We need the rotor shaft for a robot joint's 4.3 N m motor: it turns at 2020 rpm, drives a strain wave gear and ends in a clutch brake that slips at 5.6 N m. Positions run from the back face of the front bearing, plus toward the brake: an output lip seal for 35 mm at −48.5 to −44.5; the gear's cam, bore 35 mm with a 2 mm key, at −43.5 to −27.5; a lip seal for 40 mm at −15 to −10; 40 mm bore bearings at −7 to 0 and 42 to 49, the front one fixed by a 1.5 mm snap ring; and a magnet ring of 72 mm bore at 7 to 36. Flat-keyed clutch washers start at 53.2, a nut with M36 × 0.5 thread presses them from 57.9 on, a 27 × 4 mm bearing sits in the end at 57.3 to 61.3, and a 22 mm tube passes through at another speed.

The tube rules out a solid shaft, so I turn it from C45 round bar and drill it through to a 25 mm bore, 1.5 mm clear all round; hollow bar thick enough for the collar isn't stocked with so small a bore. Steel can be hardened where the lip seals run; those places and the bearing journals are then ground, the journals to k5.

Diameters fall from the middle toward both ends, so each part slides on from its own side. The magnet ring is bonded on the 72 mm seat against a 74 mm collar. Between that seat and the bore the steel would be thick, and mass there slows the joint. Twelve 10 mm holes on a 29 mm radius take out 12 × 78.5 × 31.5 mm³, 0.23 kg, which through a ratio of 101 saves about 2 kg m² at the arm.

The front bearing lies between a shoulder and the snap ring's groove and takes the cam's thrust. The tail carries the M36 × 0.5 thread and two flats, 34 mm apart, that turn the washers.

CAD program (CadQuery, mm):

```python
"""Large motor shaft. z runs toward the brake, as in the brief; the brief's datum, the back face of the front bearing, lies at z = -33.5."""

import cadquery as cq

BEARING_W, TUBE_BEARING_W = 7, 4  # 68 and 67 series
SEAL_W = 4
SNAP_PLAY = 0.05
KEY_W = 2
KEY_L = 8
KEY_DEPTH = 1.2
LEAD_IN = 0.5
EDGE = 0.3
PLAY = 0.04  # pilots and bonded seats, off the shaft
SEAT_PLAY = 0.02  # the bonded seats of wave generator and tube bearing
K5 = 0.007  # the middle of k5, on the bearings' journals
COLLAR_H = 3
PILOT_H = 2
SHIELD_LIP = 1.5
BULKHEAD = 10.5
POST_DROP = 3  # board posts under the bulkhead's top
BOARD_STANDOFF = 15
SHAFT_PROUD = 1
DISC_T = 0.6
SHIM_T = 0.5  # picked from 0.2 to 0.8 for the optical sensor's gap once the brake is set
OPTICAL_SENSOR = (5, 6, 1.6)


class Large:
    """One size of joint. z runs along its axis from the output to the cap; the branch leaves along +x at z = 0."""

    out = 83  # to the face of the next link
    gear_l = 44
    wave_w = 16
    shield_t = 4
    stator = (115, 25, 87, 6.5)  # outside, stack, inside, height of an end winding
    rotor_bore = 72
    journal = 40
    nose = 35  # shaft in the wave generator
    tail = 36  # shaft in the brake, and its thread
    flats = 34  # across the tail's flats, which key the friction washers
    bore = 25
    snap = (1.5, 2.3, 0.5)  # snap rings of the fixed bearing: thickness, width, depth of the groove
    tube_bearing = (20, 27)  # bore, outside

    gear_z = COLLAR_H - out
    brim_z = gear_z + gear_l
    wave_z = gear_z + PILOT_H + 1
    deck_z = brim_z + shield_t
    front_z = deck_z - SHIELD_LIP - BEARING_W
    snap_z = front_z - snap[0]
    stack_z = deck_z + 1 + stator[3]
    stack_top = stack_z + stator[1]
    rear_z = stack_top + stator[3] + 1.5
    can_z = rear_z + BULKHEAD
    post_z = can_z - POST_DROP
    brake_z = can_z + 0.7
    board_z = post_z + BOARD_STANDOFF
    shim_z = board_z - OPTICAL_SENSOR[2] - 1.5 - DISC_T - SHIM_T
    shaft_top = shim_z + SHAFT_PROUD


def snap_groove(j, d, z):
    """The groove of a snap ring that lies on z, in a shaft or a bore of that diameter."""
    t, _, depth = j.snap
    return cq.Workplane("XY", origin=(0, 0, z - SNAP_PLAY)).circle(d / 2 + depth).circle(d / 2 - depth).extrude(t + 2 * SNAP_PLAY)


def key_place(j):
    """The floor of the shaft's keyway."""
    return cq.Workplane("YZ", origin=(j.nose / 2 - KEY_DEPTH, 0, j.wave_z + j.wave_w / 2))


def lightening(j):
    """Tops of the holes through the large shaft's thick middle."""
    return cq.Workplane("XY", origin=(0, 0, j.stack_top + 4))


def shaft_blank(j):
    bore, nose, journal, tail, seat = j.bore / 2, (j.nose - SEAT_PLAY) / 2, (j.journal + K5) / 2, j.tail / 2, (j.rotor_bore - PLAY) / 2
    abut, stop, start, wave_top = j.journal / 2 + 1.7, j.rotor_bore / 2 + 1, j.gear_z + PILOT_H - SEAL_W, j.wave_z + j.wave_w
    shoulder, pocket, floor = j.front_z + BEARING_W, (j.tube_bearing[1] + SEAT_PLAY) / 2, j.shaft_top - TUBE_BEARING_W
    profile = [
        (bore, start),
        (nose - LEAD_IN, start), (nose, start + LEAD_IN),
        (nose, wave_top),
        (journal - EDGE, wave_top), (journal, wave_top + EDGE),
        (journal, shoulder),
        (abut, shoulder),
        (abut, j.stack_z - 2.5),
        (seat - LEAD_IN, j.stack_z - 2.5), (seat, j.stack_z - 2.5 + LEAD_IN),
        (seat, j.stack_top + 2),
        (stop, j.stack_top + 2),
        (stop, j.stack_top + 4),
        (abut, j.stack_top + 4),
        (abut, j.rear_z),
        (journal, j.rear_z),
        (journal, j.brake_z - EDGE), (journal - EDGE, j.brake_z),
        (tail, j.brake_z),
        (tail, j.shaft_top - EDGE), (tail - EDGE, j.shaft_top),
        (pocket + EDGE, j.shaft_top), (pocket, j.shaft_top - EDGE),
        (pocket, floor),
        (bore, floor),
    ]
    return cq.Workplane("XZ").polyline(profile).close().revolve(360, (0, 0, 0), (0, 1, 0))


j = Large

flats = (
    cq.Workplane("XY", origin=(0, 0, j.brake_z))
    .polarArray(j.flats / 2, 0, 360, 2)
    .rect(j.tail, j.tail, centered=(False, True))
    .extrude(j.tail)
)

shaft = (
    shaft_blank(j)
    .cut(snap_groove(j, j.journal, j.snap_z))
    .cut(flats)
    .cut(key_place(j).slot2D(KEY_L, KEY_W, 90).extrude(KEY_W))
    .copyWorkplane(lightening(j))
    .polarArray(j.rotor_bore / 2 - 7, 15, 360, 12)
    .hole(10)
)

result = shaft
```
